A small air spindle needs a collet for 3 mm shanks that setters can snap into its nut by hand, that stays in the loose nut, and that is drawn out as the nut unscrews. From the nut's front face, the nut has a 30 degree a side seat, 6.8 mm across at 0.27 mm and 8.05 mm at 1.35 mm, then a 9.6 mm recess, then a lip from 3.05 to 3.65 mm with an 8.65 mm hole set 0.3 mm off centre; its thread has 0.75 mm pitch. The shaft's socket is 9 mm across at 5.2 mm and narrows at 6 degrees a side to a 6.5 mm bore, into which long shanks run on. At up to 7,200 rpm in coolant it must hold 0.52 N m, 100 N of thrust and 30 N sideways, and yearly demand is 1,000.

Holding 0.52 N m on a 3 mm shank takes 520 / 1.5 = 347 N of friction, so the collet must close evenly along its grip. Four slits from each end, 0.4 mm wide and 12 mm deep in a 14 mm length, let both ends close together. The nut's seat squeezes the head and the socket squeezes the 6 degree cone. The 8 mm grip lies under the head and the front of the cone.

The head is 8.8 mm, 0.15 mm larger than the lip's hole, so it has to be pinched to pass. Behind the grip the bore opens to 5 mm. That thins the fingers enough to do this by hand.

Once the head is centred, the lip overlaps it by 0.375 mm on one side. The 7.8 mm groove clears the lip and leaves 0.75 mm in front of it, so the nut turns once before it pulls the collet.

It is turned from 42CrMo4, slit, hardened and ground, with the grip bore lapped.

CAD program (CadQuery, mm):

```python
"""Collet."""

from math import radians, tan
import cadquery as cq

EDGE = 0.2
TOOL_D = 3
GAUGE_D, GAUGE_Z, TAPER, SEAT_ANGLE = 9, 5.2, 6, 30  # the socket's mouth, behind the collet's face
COLLET_L, HEAD_D, SEAT_L, HEAD_L, GROOVE_D, CONE_Z = 14, 8.8, 2, 2.3, 7.8, 4
GRIP_L, BACK_BORE = 8, 5  # the back bore thins the fingers, so that the head snaps into the nut by hand
SLIT_W, SLIT_L = 0.4, 12
NUT_D = 16


def taper_d(z):
    """The cone's diameter, z behind the collet's face."""
    return GAUGE_D - 2 * (z - GAUGE_Z) * tan(radians(TAPER))


COLLET_OUT = [
    (HEAD_D / 2 - SEAT_L * tan(radians(SEAT_ANGLE)), 0),
    (HEAD_D / 2, SEAT_L),
    (HEAD_D / 2, HEAD_L),
    (GROOVE_D / 2, HEAD_L),
    (GROOVE_D / 2, CONE_Z),
    (taper_d(CONE_Z) / 2, CONE_Z),
    (taper_d(COLLET_L) / 2, COLLET_L),
]
COLLET_IN = [
    (TOOL_D / 2 + EDGE, 0),
    (TOOL_D / 2, EDGE),
    (TOOL_D / 2, GRIP_L),
    (BACK_BORE / 2, GRIP_L + 0.35),
    (BACK_BORE / 2, COLLET_L - EDGE),
    (BACK_BORE / 2 + EDGE, COLLET_L),
]

collet = (
    cq.Workplane("XZ")
    .polyline(COLLET_OUT + COLLET_IN[::-1])
    .close()
    .revolve(360, (0, 0), (0, 1))
)

for z, turn in ((0, 0), (COLLET_L - SLIT_L, 45)):
    slit = cq.Workplane("XY").rect(NUT_D, SLIT_W).extrude(SLIT_L)
    cross = slit.union(slit.rotate((0, 0, 0), (0, 0, 1), 90))
    collet = collet.cut(cross.rotate((0, 0, 0), (0, 0, 1), turn).translate((0, 0, z)))

result = collet
```
